A spring unit that relieves a robot's shoulder swings between two iron ears. One pin on each side carries it and goes in from outside. Depths are from the ear's outer face.

- Ear: 45 thick, bore 56, outer face machined to 146 diameter.
- Spherical plain bearing in the spring unit: bore 50, inner ring 35 wide, from 47.5 to 82.5 deep. It does the swinging; the pin stands still.
- The unit may float 0.5 mm sideways before it meets a pin.
- Load: half of the springs' 42 kN, so 21 kN across the pin, rising and falling with every arm movement.
- The pin must come out again for service, and weld spatter reaches its outer end.
- 3,000 a year.

The pin steps from 50 mm in the bearing to 56 mm in the ear, so the bearing's journal slips through the ear's bore untouched. The step lies 47 mm deep, 0.5 mm short of the ring. The unit floats only if the ring can slide on the journal. A k6 journal of 50.01 mm would grip the ring's 50 mm bore, and as that bore may be 0.012 mm under size, even g6, up to 49.991 mm, could grip the smallest ring. So the journal is ground to f6, 49.959 to 49.975 mm, which leaves at least 0.013 mm of play.

Stress is no problem: 21 kN acting 18 mm beyond the step gives 380 N m, or 31 MPa in the 50 mm section. The surface matters more, as the journal must go into a close-fitting ring and come out clean. So the steel is 16MnCr5, case-hardened and ground.

A cap 130 mm across and 6 thick closes the bore and holds the pin with four countersunk M6 screws on a 104 circle. They carry none of the spring load. Turned from 130 mm bar, more than three quarters of the steel would end as chips; at 3,000 a year a forged blank is the better start. Only the cap is painted.

The cap lies flat on the ear and its four holes are plain, so they give nothing to pull the pin out by. An M12 thread, 20 mm deep, in the middle of the cap, kept soft in hardening, takes a slide hammer. A short hexagon-head screw keeps spatter out of the thread, and stiff grease keeps it out of the four screws' sockets.

CAD program (CadQuery, mm):

```python
"""Trunnion pin. z = 0 is the ear's outer face; the cap lies toward +z, and depths run toward -z."""

import cadquery as cq

LEAD = 1  # lead-in of bores, spigots and shaft ends
SLIP = 0.04
CLEARANCE = {3: 3.4, 4: 4.5, 5: 5.5, 6: 6.6, 8: 9, 10: 11, 12: 13.5, 16: 17.5, 24: 30}
COUNTERSINK = 13.44  # ISO 10642, M6
EAR_FACE = 265
TRUNNION_BEARING, TRUNNION_BALL, TRUNNION_BEARING_AT = (50, 75, 28), (66, 35), 200  # GE 50; its ball's diameter and width; from the spring unit's middle, as is EAR_FACE
TRUNNION_SHANK, TRUNNION_CAP, TRUNNION_BOLTS, TRUNNION_PLAY = 56, (130, 6), (52, 4, 45), 0.5

FLOAT_FIT = 0.033  # off the journal's diameter, f6, so that the bearing's ring can slide on it

PIN_SHOULDER = TRUNNION_BEARING_AT + TRUNNION_BALL[1] / 2 + TRUNNION_PLAY - EAR_FACE
PIN_END = PIN_SHOULDER - TRUNNION_BALL[1]
PULLING_THREAD = (12, 20)  # diameter and depth; for a slide hammer, and kept soft in hardening

journal_r = (TRUNNION_BEARING[0] - FLOAT_FIT) / 2
shank_r = (TRUNNION_SHANK - SLIP / 2) / 2
cap_r, cap_top = TRUNNION_CAP[0] / 2, TRUNNION_CAP[1]
bolt_radius, bolt_count, bolt_first = TRUNNION_BOLTS

# (radius, z), with each outside corner broken
outline = [
    (0, PIN_END),
    (journal_r - LEAD, PIN_END),
    (journal_r, PIN_END + LEAD),
    (journal_r, PIN_SHOULDER),
    (shank_r - LEAD, PIN_SHOULDER),
    (shank_r, PIN_SHOULDER + LEAD),
    (shank_r, 0),
    (cap_r - LEAD, 0),
    (cap_r, LEAD),
    (cap_r, cap_top - LEAD),
    (cap_r - LEAD, cap_top),
    (0, cap_top),
]
blank = cq.Workplane("XZ").polyline(outline).close().revolve(360, (0, 0, 0), (0, 1, 0))

result = (
    blank
    # screw holes
    .faces(">Z")
    .workplane(origin=(0, 0, cap_top))
    .polarArray(bolt_radius, bolt_first, 360, bolt_count)
    .cskHole(CLEARANCE[6], COUNTERSINK, 90)
    # pulling thread
    .faces(">Z")
    .workplane(origin=(0, 0, cap_top))
    .hole(*PULLING_THREAD)
)
```
